Spacer for the wider jaw of a beam clamp. The jaw is two 8 mm steel cheeks, and two of these spacers hold them together for good.

- Inner faces of the cheeks: 76 mm apart, parallel.
- Each cheek has a 12 mm hole for the spacer, in line with the other.
- At the hook's tip, the surface that the beam flange rests on runs 12.8 mm from the hole's centre. Nothing may stand above it.
- The jaw carries 14.7 kN, half in each cheek. The spacer keeps the cheeks from spreading, closing or twisting; the other jaw's hooks also strike it when the clamp is shut by hand without a beam.
- It must not work loose or be removable on site.
- Outdoor use, finished together with the jaw.
- 6,000 a year.

The joint has to be permanent, so the spacer is its own rivet. That calls for soft steel: S235 bar, turned, with both ends headed over after the cheeks are on.

The body is 24 mm in diameter and 76 mm between shoulders. Its 12 mm radius stays just under the flange seat, 12.8 mm away, and leaves a 6 mm wide ring bearing on each cheek around the hole. That ring keeps the cheeks square.

The 11.7 mm ends enter the 12 mm holes freely and swell to fill them when headed. Each finished head is a dome 20 mm across and 4.5 mm high with a 7 mm flat, so it also stays below the seat. Screws would need locking and could be undone. The coat goes on after riveting, since heading would crack it.

The part in FreeCAD (millimetres):

```python
"""Long stay."""

import math

import FreeCAD as App
import Part
from FreeCAD import Vector

PLATE_T = 8  # levelled coil plate, EN 10051: within 0.3
STAY_HOLE = 12
OUTER_SPAN = 76  # between the plates of the outer jaw
STAY_D = 24
STAY_TAIL_D = STAY_HOLE - 0.3  # swells to fill the cut hole
STAY_HEAD = dict(d=20, rim=1, height=4.5, dome_r=18, flat=7)


def rivet_head(start, z, d, rim, height, dome_r, flat):
    """Half section of a domed head that bears at height z, from its edge to the axis."""
    dome_start = Vector(d / 2, 0, z + rim)
    dome_end = Vector(flat / 2, 0, z + height)
    chord = dome_end - dome_start
    sagitta = dome_r - math.sqrt(dome_r**2 - (chord.Length / 2) ** 2)
    outward = Vector(chord.z, 0, -chord.x).normalize()
    dome_mid = (dome_start + dome_end) * 0.5 + outward * sagitta
    return [
        *Part.makePolygon([start, Vector(d / 2, 0, z), dome_start]).Edges,
        Part.Arc(dome_start, dome_mid, dome_end).toShape(),
        Part.makeLine(dome_end, Vector(0, 0, z + height)),
    ]


span = OUTER_SPAN

shoulder, face = span / 2, span / 2 + PLATE_T
tail_end = Vector(STAY_TAIL_D / 2, 0, face)
profile = Part.makePolygon([
    Vector(0, 0, face + STAY_HEAD["height"]),
    Vector(0, 0, 0),
    Vector(STAY_D / 2, 0, 0),
    Vector(STAY_D / 2, 0, shoulder),
    Vector(STAY_TAIL_D / 2, 0, shoulder),
    tail_end,
]).Edges
section = Part.Face(Part.Wire(profile + rivet_head(tail_end, face, **STAY_HEAD)))
half = section.revolve(Vector(0, 0, 0), Vector(0, 0, 1), 360)
stay = half.fuse(half.mirror(Vector(0, 0, 0), Vector(0, 0, 1)))

result = stay
Part.show(result)
```
